The main arm of a hand-guided manipulator is a 150 mm square steel tube with 4 mm walls and 8 mm corners. It runs level, its underside 32 mm above a 20 mm steel base plate that turns on the column. I need the part that ties tube to base, one on each side of the tube.

Measured along the arm from the slew axis, the base reaches from 92 mm behind to 76 mm ahead. Across the arm it is 174 mm wide, centred under the tube. On one side an air tank begins 25 mm out from the tube's face. Its steel bracket, 35 mm wide, is welded to your part 43 mm ahead of the axis.

When the load jams, the arm bends over the base with 5.6 kN·m in its upright plane, shared by the two sides. Indoor use. 120 a year.

Each side takes 2.8 kN·m across the open 32 mm between base and tube. A flat upright plate does that best in its own plane, so I use the base's full length: 168 mm, 10 mm thick. The section modulus is 10 × 168² / 6 = 47,000 mm³, which gives 60 MPa, low for S355 next to welds.

The plate is 110 mm high. It overlaps the tube's side by 78 mm and ends just above the tube's middle, which gives long weld seams at the front and rear edges as well as along the top. At 10 mm thick it stays well clear of the tank.

It is laser-cut in one outline, with no machined edges, because welding locates it against the tube and the base. The upper corners are rounded to 15 mm, so the seam can run round them without stopping at a point. Two 6 mm holes sit 9 mm above the foot.

The model, in CadQuery:

```python
"""Saddle cheek, drawn lying flat: x runs ahead along the arm from the slew axis, y up from the top of the base."""

import cadquery as cq

SADDLE_X = (-92, 76)
SADDLE_CHEEK_T = 10
SADDLE_CHEEK_H = 110
SADDLE_VENT_D, SADDLE_VENTS = 6, [(-38, 9), (23, 9)]


def make_saddle_cheek():
    x0, x1 = SADDLE_X
    return (
        cq.Workplane("XY")
        .moveTo((x0 + x1) / 2, SADDLE_CHEEK_H / 2)
        .rect(x1 - x0, SADDLE_CHEEK_H)
        .extrude(SADDLE_CHEEK_T)
        .edges("|Z and >Y")
        .fillet(15)
        .cut(
            cq.Workplane("XY")
            .pushPoints(SADDLE_VENTS)
            .circle(SADDLE_VENT_D / 2)
            .extrude(SADDLE_CHEEK_T)
        )
    )


result = make_saddle_cheek()
```
